A small stepper motor lifts a plotter's pen with this part. The motor's 5 mm shaft comes forward through a mounting plate. Its flat, 2 mm from the axis, begins 1 mm ahead of the plate, and the shaft ends 13 mm ahead. The sliding pen plate has its back 10 mm ahead of the mounting plate, and a slot that clears the shaft.

On that back sits a plastic shoe, 5 mm thick, with a flat underside reaching 12.5 mm to one side of the axis and 15.5 mm to the other. With the pen up, the underside is 15.8 mm above the axis. It must be able to sink 10 mm. The shoe presses down with up to 3.1 N, and the motor can spare 130 N mm.

A 3.8 mm round stop stands 7.5 mm to the shorter side and 13.2 mm above the axis, and reaches 2.3 mm ahead of the mounting plate. Resting against it, the part must keep the pen up with the power off. Expect several lifts a second for hours. Quantity: 1,500 a year.

The part only has to push the shoe up, so a lever with a round nose is enough. Its arm is 12.5 mm and the nose has a 3.5 mm radius. At worst it needs 3.1 N x 12.5 mm = 39 N mm, under a third of what the motor spares.

At rest the arm leans 10 degrees past upright against the stop. The shoe's load then pushes it onto the stop, so the pen stays up without current. Turning 89 degrees the other way lowers the nose by the full 10 mm.

It is 7 mm thick. That fits the 10 mm gap, starts where the shaft's flat starts, and overlaps the shoe by 3 mm and the stop by 1.3 mm.

The hub has a 5.5 mm radius, which leaves 3 mm of thread for an M3 set screw that bears on the flat. The bore is reamed to 5.02 mm, because play there would rattle at every stroke. Brass cuts cleanly and runs well against plastic. Profile and bore are milled in one clamping.

CAD program (OpenSCAD, mm):

```openscad
/*
Cam. A lever cam on the lift motor's 5 mm D shaft; a set screw bears on the flat.

Origin: on the shaft's axis, in the cam's rear face, 1 mm ahead of the mounting plate. z points ahead.
x runs along the arm, which at rest points up, 10 degrees toward the stop; the stop is on the -y side.
*/

$fn = 96;

eps = 0.01;
LEAD_IN = 0.3;
M3 = 3;
CAM_HUB_R = 5.5;
CAM_NOSE_R = 3.5;
CAM_ARM = 12.5;
CAM_THICK = 7;
CAM_BORE = 5.02;

module cam_profile() {
    hull() {
        circle(CAM_HUB_R);
        translate([CAM_ARM, 0]) circle(CAM_NOSE_R);
    }
}

// The shaft's bore, with a lead-in at each end.
module bore() {
    r = CAM_BORE / 2;
    rotate_extrude()
        polygon([
            [0, -eps],
            [r + LEAD_IN + eps, -eps],
            [r, LEAD_IN],
            [r, CAM_THICK - LEAD_IN],
            [r + LEAD_IN + eps, CAM_THICK + eps],
            [0, CAM_THICK + eps]
        ]);
}

module cam() {
    difference() {
        linear_extrude(CAM_THICK) cam_profile();
        bore();
        // The set screw's hole, from the bore out through the -y side.
        translate([0, 0, CAM_THICK / 2])
            rotate([90, 0, 0])
                cylinder(r = M3 / 2, h = CAM_HUB_R + 1);
    }
}

cam();
```
